- A motor and its fan wheel, 0.9 kg, float on soft mounts. In boilers where the shaft lies level, this part carries their weight, up to 9 N along its own axis, and must not pass on the 100 Hz hum.
- Datum: flat face of a lug on the motor's frame.
- A peg stands on this face, 7 mm long, 6 mm across at the root and 5.6 mm at the tip.
- The casing's bracket is a plate from 12.75 to 15.25 mm in front of the face. It has a slot 13 mm wide with a round bottom on the peg's axis, open at the top.
- Assembly: pushed onto the peg by hand, then lowered into the slot with the motor.
- Air of 70 °C; 200,000 a year.

Soft, heat-proof and fitted without tools: that is silicone, compression moulded with two slides for the neck.

The body is 14.5 mm across and 12.75 mm long, so it just fills the gap between lug and bracket. Its bore is 0.3 mm smaller than the peg and follows the peg's taper, which holds it on while the motor is handled. The bore runs right through.

A 13 mm neck, 2.5 mm long, drops into the slot, and a 16.5 mm collar behind the bracket keeps it there. The free end is rounded.

The body bears on the bracket with a shoulder only 0.75 mm wide, and the slot's open top takes part of that away. How far 9 N presses this shoulder into the slot has to be tested.

The part in CadQuery (millimetres):

```python
"""Buffer."""

import cadquery as cq

BRACKET_X = -60
BRACKET_T = 2.5
BUFFER_D = 14.5
BUFFER_COLLAR = 16.5
BUFFER_NECK = 13
PEG_D, PEG_L, PEG_DRAFT, PEG_GRIP = 6, 7, 0.2, 0.3
LUG_FACE = -46

front, back = LUG_FACE - BRACKET_X - BRACKET_T / 2, LUG_FACE - BRACKET_X + BRACKET_T / 2
r, collar, neck, bore = BUFFER_D / 2, BUFFER_COLLAR / 2, BUFFER_NECK / 2, (PEG_D - PEG_GRIP) / 2
buffer = (
    cq.Workplane("XZ")
    .polyline([
        (bore, 0), (r, 0), (r, front), (neck, front), (neck, back), (collar, back), (collar, back + 3),
        (bore - PEG_DRAFT, back + 3), (bore - PEG_DRAFT, PEG_L),
    ])
    .close()
    .revolve(360, (0, 0, 0), (0, 1, 0))
    .faces(">Z")
    .edges(cq.selectors.RadiusNthSelector(-1))
    .fillet(1)
)

result = buffer
```
